- Long side wall of a wheeled flight case for a drone; 400 a year.
- Datum: middle of the case's length, at the floor board's underside.
- It stands on the floor board, 927 mm long and 9 mm thick, flush with its edge. The end walls butt against its inner face.
- A rim channel with a slot 9.1 mm wide drops over its top edge and seats at 375 mm.
- 4 mm rivets hold corner angles at x = ±443.5, heights 60, 190 and 320, and a bottom angle at x = ±130 and ±390, height 20.
- Two latches sit at x = ±338. Each has a dish 72 mm wide, 9 mm deep, with 8 mm corners, from height 298 up through the rim. Its four rivets are 44 mm either side of its centre, at 306 and 346.
- Packed, the case weighs about 48 kg and is lifted by its ends. It meets rain and van floors.

Lifted by its ends, the case makes each long wall a beam with half the weight: 235 N × 0.93 m / 8 = 27 N m. On a board 366 mm high and 8.7 mm thick that is about 0.14 MPa, so bending decides nothing. The rim's slot and the latch dish do: 9 mm plywood, sanded to suit the slot, fills both, and it takes rivets and knocks well.

The board is 927 x 366 mm and 8.7 mm thick, from the floor board's top to the rim. A router cuts the outline, eighteen 4.1 mm rivet holes and the two latch openings in one setting, with no tool to pay for.

Each opening is 73 mm wide, which leaves 0.5 mm a side round the dish, and runs out through the top edge because the dish does. Its lower corners have an 8.5 mm radius to follow the dish. The bottom rivets sit 11 mm above the board's lower edge, enough wood to keep them from tearing out. Paint seals faces and cut edges against rain.

The rim's slot sets the thickness. Birch plywood sold as 9 mm runs from 8.8 to 9.5 mm, and paint adds about 0.1 mm a face, so a thick board left unsanded comes out at 9.7 mm, 0.6 mm too thick for the rim. The sheet is therefore sanded, equally on both faces, to between 8.6 and 8.8 mm before it is cut and painted. Painted, the board is 8.8 to 9.0 mm thick, which leaves 0.1 to 0.3 mm in the slot. The latch dish then stands at most 0.2 mm proud inside, where the foam lining takes it up.

The model, in FreeCAD:

```python
"""Long panel, drawn lying flat: x runs along the case, y up from the floor board's underside, and the outer face is at z = 0."""

import FreeCAD as App
import Part
from FreeCAD import Vector

CASE_L, CASE_TOP = 930, 480
CASTOR_H = 100
PLY = 9
WALL_T = 8.7  # sanded to 8.6-8.8 before painting, to enter the rim's 9.1 mm slot
TRIM = 1.5
BOX_L = CASE_L - 2 * TRIM
RIM_CAP = 2
RIM_TONGUE = 3
PANEL_TOP = CASE_TOP - RIM_TONGUE - RIM_CAP - CASTOR_H  # above the floor panel's underside
RIVET_HOLE, RIVET_EDGE = 4.1, 20
CORNER_RIVETS = (60, 190, 320)
LONG_RIVETS = (-390, -130, 130, 390)
LATCH_X = 338
LATCH_Y = 326
LATCH_HOLES = (88, 40)
LATCH_PAN_W = 72
LATCH_PAN_LOW = 28
PAN_R, PAN_PLAY = 8, 0.5


def grid(dx, dy):
    return [(x * dx / 2, y * dy / 2) for x in (-1, 1) for y in (-1, 1)]


LATCH_TOP = PANEL_TOP + RIM_CAP - LATCH_Y  # where a latch's dish is split, above its key
LATCH_PAN = (LATCH_PAN_W, 2 * (LATCH_TOP + LATCH_PAN_LOW))


def wall_rivets():
    """Rivets of one wall, along it and up from the floor board's underside."""
    half = BOX_L / 2
    spots = [(s * (half - RIVET_EDGE), y) for s in (-1, 1) for y in CORNER_RIVETS] + [(x, RIVET_EDGE) for x in LONG_RIVETS]
    return spots + [(s * LATCH_X + u, LATCH_Y + v) for s in (-1, 1) for u, v in grid(*LATCH_HOLES)]


def pan_opening(x, y):
    width, height = [size + 2 * PAN_PLAY for size in LATCH_PAN]
    box = Part.makeBox(width, height, WALL_T + 2, Vector(x - width / 2, y - height / 2, -WALL_T - 1))
    corners = [e for e in box.Edges if e.BoundBox.ZLength > WALL_T]
    return box.makeFillet(PAN_R + PAN_PLAY, corners)


panel = Part.makeBox(BOX_L, PANEL_TOP - PLY, WALL_T, Vector(-BOX_L / 2, PLY, -WALL_T))
cutters = [Part.makeCylinder(RIVET_HOLE / 2, WALL_T + 2, Vector(x, y, -WALL_T - 1)) for x, y in wall_rivets()]
cutters += [pan_opening(s * LATCH_X, LATCH_Y + LATCH_TOP) for s in (-1, 1)]

result = panel.cut(cutters)
Part.show(result)
```
